Behind the left driven wheel of a robotic mower the shell has a plain flat side. We want a separate cover for it that takes the scrapes from walls and hedges and can be replaced when it looks bad.

Measure back from the drive axle, out from the centreline and up from the ground. At 127 up, the line of the shell's side runs from 167 out at 50 back to 159 out at 386 back, but the side itself begins only behind the wheel's arch, of radius 108 about the axle, and the corner at the tail rounds off from 367 back. It leans inward by 2.5° as it rises. Its lower edge is 53 up as far as 183 back, 62 up from 200 to 235 back, and 78 up from 250 back. It has five 4.6 mm holes for 3.5 mm screws from inside, at (back, up): (125, 150), (120, 208), (325, 196), (172, 88) and (290, 98).

The wheel has a radius of 101 about a point 101 up, and stands out to 187. The cover should shield it from behind, so bring it out at least as far, but not past 205. Stay between 45 and 245 up. The rear bumper will be trimmed to suit, and so will a guard on the shell, which stands 190 out low behind the wheel, from 112 back and up to 104 up. Left side only, 30,000 a year.

Replaceable and scraped daily: that suggests a shallow shell of one material and colour throughout, so a scratch shows no other layer. ASA, injection moulded with a 2.5 mm wall, also stands the sun.

The face bulges to 195 mm from the centreline just behind the wheel, 8 mm further out than the wheel itself. It falls back toward the top and the tail. All its edges slope inward from the shell to the face. Hedges slide off them, and the panel leaves its mould straight outward.

It is open toward the shell and ends in the plane of the shell's side, so it lies flat without fitting. Between about 190 and 328 back its lower edge hangs below the shell's, by up to 23 mm, and is open from behind. Its upper rear corner runs 4 mm past the flat, and stands 0.4 mm off the shell there. Five bosses, 7 mm across, reach back to that plane at the given holes, and the screws stay out of sight. Each boss is hollow right up to the outer skin, but at the foot its wall is 2.3 to 2.6 mm thick, about as much as the skin. Over 60% of the skin, or 1.5 mm, a boss tends to draw the face in, so as drawn five sink marks are likely to show. Before the mould is made, the back of the skin needs a groove round each foot, 0.8 mm deep and 2 mm wide, and the face a grain that hides what is left. The recessed field in the face is styling.

The model, in CadQuery:

```python
"""Left panel."""

import math
import cadquery as cq

TRIM_WALL = 2.5  # the panel's wall
RIB_COVE = 0.8
PILOT = {4.2: 3.3, 3.5: 2.8, 2.9: 2.3, 2.2: 1.75}  # thread-forming screws, by size
BOSS = {4.2: 8.4, 3.5: 7.0, 2.9: 6.0, 2.2: 4.8}
CREASE_Z, SHELL_DRAFT = 127, 2.5
SHELL_PLAN = [(-189, 0, 380), (-174, 79, 10), (-157, 120, 300), (-117, 185, 9), (-50, 169.3, 100), (386, 159, 24), (422, 0, 560)]
PANEL_FOOT = [(56, 233, 24), (99, 150, 300), (134, 56, 42), (320, 55, 48), (352, 140, 300), (377, 220, 18), (215, 241, 900)]
PANEL_RIM = [(80, 222, 20), (107, 150, 300), (139, 60, 38), (312, 60, 45), (340, 140, 300), (365, 211, 13), (220, 227, 900)]
PANEL_FIELD = [(93, 216, 14), (118, 150, 300), (148, 70, 30), (302, 69, 40), (327, 140, 300), (351, 205, 10), (222, 222, 900)]
PANEL_FACE = ((20, 189), (150, 195), (280, 191), (400, 180))  # half width at z = 90
PANEL_LEAN = 13  # the face falls back by this much to z = 220
PANEL_SCREWS = [(125, 150), (120, 208), (325, 196), (172, 88), (290, 98)]  # x, z
INSIDE = -1
OUTSIDE = 1


def tan(degrees):
    return math.tan(math.radians(degrees))


def outline(corners, inset=0.0):
    """A closed wire of lines and arcs, set in by inset."""
    spots = [cq.Vector(c[0], c[1], 0) for c in corners]
    hand = math.copysign(1, sum(a.cross(b).z for a, b in zip(spots, spots[1:] + spots[:1])))
    ends = []
    for k, spot in enumerate(spots):
        come = (spot - spots[k - 1]).normalized()
        go = (spots[(k + 1) % len(spots)] - spot).normalized()
        turn = math.atan2(come.cross(go).z, come.dot(go))
        left = cq.Vector(-come.y - go.y, come.x + go.x, 0).normalized()
        tip = spot + left * (hand * inset / math.cos(turn / 2))
        radius = max(corners[k][2] - hand * math.copysign(1, turn) * inset, 0.3)
        reach = radius * abs(math.tan(turn / 2))
        middle = tip + left * math.copysign(radius / math.cos(turn / 2) - radius, turn)
        ends.append((tip - come * reach, middle, tip + go * reach))
    edges = []
    for k, (start, middle, end) in enumerate(ends):
        edges.append(cq.Edge.makeThreePointArc(start, middle, end))
        edges.append(cq.Edge.makeLine(end, ends[(k + 1) % len(ends)][0]))
    return cq.Wire.assembleEdges(edges)


def boss(size, length, mouth):
    """A hollow boss for a thread-forming screw, drawn from its mouth on through the wall that it stands on."""
    r, depth = PILOT[size] / 2, length * 1.02
    plane = cq.Plane(origin=mouth, xDir=(1, 0, 0), normal=(0, 0, -1))  # its y points out of the shell
    post = (
        cq.Workplane(plane)
        .polyline([(0, length), (BOSS[size] / 2 + length * tan(0.7), length), (BOSS[size] / 2, 0), (0, 0)])
        .close()
        .revolve(360, (0, 0, 0), (0, 1, 0))
    )
    pilot = (
        cq.Workplane(plane)
        .polyline([(0, -1), (r + 0.5, -1), (r + 0.5, 0), (r + 0.05, 0.6), (r + 0.05 - depth * tan(0.65), depth), (0, depth)])
        .close()
        .revolve(360, (0, 0, 0), (0, 1, 0))
    )
    return post.cut(pilot).val()


def one(shape):
    solids = shape.Solids()
    return solids[0] if len(solids) == 1 else cq.Compound.makeCompound(solids)


def softened(shape, face, radius):
    """The shape with a radius all round that face."""
    return one(shape.fillet(radius, face.outerWire().Edges()))


def corners_of(shape, kind):
    """The edges at which two faces meet in a sharp corner of that kind."""
    sides = {}
    for face in shape.Faces():
        for edge in face.Edges():
            sides.setdefault(edge.hashCode(), []).append((edge, face.normalAt(edge.positionAt(0.5))))
    corners = []
    for (edge, first), *others in sides.values():
        if others and first.cross(others[0][1]).Length > 0.5:
            # just beside the edge, across the corner, there is material only at an inside corner
            beside = edge.positionAt(0.5) + (first - others[0][1]) * 0.05
            if shape.isInside(beside) == (kind == INSIDE):
                corners.append(edge)
    return corners


def round_corners(part, radius, where=lambda spot: True):
    """The part with a radius in those inside corners whose middle lies there."""
    edges = [edge for edge in corners_of(one(part.val()), INSIDE) if where(edge.positionAt(0.5))]
    return part.newObject(edges).fillet(radius)


WALL_ROOT, WALL_END = SHELL_PLAN[4], SHELL_PLAN[5]
WALL_SLOPE = (WALL_ROOT[1] - WALL_END[1]) / (WALL_END[0] - WALL_ROOT[0])


def flank(x, z):
    """A plane on the shell's flat left wall, looking outward."""
    y = WALL_ROOT[1] - WALL_SLOPE * (x - WALL_ROOT[0]) - tan(SHELL_DRAFT) * (z - CREASE_Z)
    return cq.Plane(
        origin=(x, -y, z),
        xDir=(1, WALL_SLOPE, 0),
        normal=(WALL_SLOPE, -1, tan(SHELL_DRAFT) * math.hypot(1, WALL_SLOPE)),
    )


def panel_face(w):
    """All that lies inboard of the left panel's crowned face."""
    crown = cq.Edge.makeSpline([cq.Vector(x, v, 0) for x, v in PANEL_FACE], parameters=[x for x, _ in PANEL_FACE])
    xs, sections = [20 + 380 * k / 5 for k in range(6)], []
    for z in (20, 140, 260):
        lean = PANEL_LEAN * ((z - 90) / 130) ** 2
        face = [cq.Vector(x, w - crown.positionAt(x, mode="parameter").y + lean, z) for x in xs]
        sides = cq.Wire.makePolygon([face[-1], cq.Vector(xs[-1], -120, z), cq.Vector(xs[0], -120, z), face[0]])
        sections.append(cq.Wire.assembleEdges([cq.Edge.makeSpline(face, parameters=xs), *sides.Edges()]))
    return cq.Solid.makeLoft(sections)


def panel_plane(out):
    """A plane with x and z as its axes, so far outside the shell's left wall."""
    wall = flank(0, 0)
    return cq.Plane(origin=wall.origin + cq.Vector(0, -out, 0), xDir=wall.xDir, normal=wall.zDir)


def panel_scoop(w):
    sections = []
    for x, shift, rise in ((70, 0, 0), (370, 5, 5)):
        y, z = shift + w, rise - w / 4
        ledge = cq.Vector(x, y - 195, z + 146)
        deep = cq.Vector(x, y - 179, z + 170)
        top = cq.Vector(x, y - 180, z + 232)
        sides = cq.Wire.makePolygon([top, cq.Vector(x, -215, top.z), cq.Vector(x, -215, ledge.z), ledge, deep])
        back = cq.Edge.makeThreePointArc(deep, cq.Vector(x, y - 176.5, z + 198), top)
        sections.append(cq.Wire.assembleEdges([back, *sides.Edges()]))
    return cq.Solid.makeLoft(sections, True)


def panel_skin(w):
    between, outer = (
        [tuple(a + (b - a) * k for a, b in zip(foot, rim)) for foot, rim in zip(PANEL_FOOT, PANEL_RIM)]
        for k in (0.35, 1.5)
    )
    body = cq.Solid.makeLoft([
        outline(corners, w * k).moved(cq.Location(panel_plane(out)))
        for corners, out, k in ((PANEL_FOOT, -2, 1), (between, 12, 1.15), (outer, 30, 1.4))
    ])
    body = one(body.intersect(panel_face(w)).clean())
    body = softened(body, min(body.Faces(), key=lambda f: f.Center().y - f.Area() / 100), 3.5 - w)
    field = cq.Solid.makeLoft(
        [outline(PANEL_FIELD, inset - w * 1.2).moved(cq.Location(panel_plane(out))) for out, inset in ((4, 8), (32, -3))],
        True,
    )
    recess = one(field.cut(panel_face(3.5 + w).cut(panel_scoop(w)).clean()).clean())
    if w:
        return one(body.cut(recess).clean())
    limit = panel_plane(31)
    crease = [edge for edge in corners_of(recess, OUTSIDE) if limit.toLocalCoords(edge.positionAt(0.5)).z < 0]
    body = one(body.cut(recess.fillet(TRIM_WALL / 2, crease)).clean())
    frame = next(f for f in body.Faces() if f.innerWires())
    return one(body.fillet(2.5, frame.innerWires()[0].Edges()))


def make_left_panel():
    bosses = [boss(3.5, 32, flank(x, z).origin + cq.Vector(0, 0.2, 0)) for x, z in PANEL_SCREWS]
    inboard = cq.Workplane(panel_plane(0.02)).rect(1000, 1000).extrude(-50)
    panel = cq.Workplane(obj=panel_skin(0)).cut(panel_skin(TRIM_WALL).cut(*bosses)).cut(inboard)
    panel = round_corners(
        panel, TRIM_WALL / 2, lambda spot: all(math.dist((spot.x, spot.z), screw) > 5 for screw in PANEL_SCREWS)
    )
    return round_corners(panel, RIB_COVE)


result = make_left_panel()
```
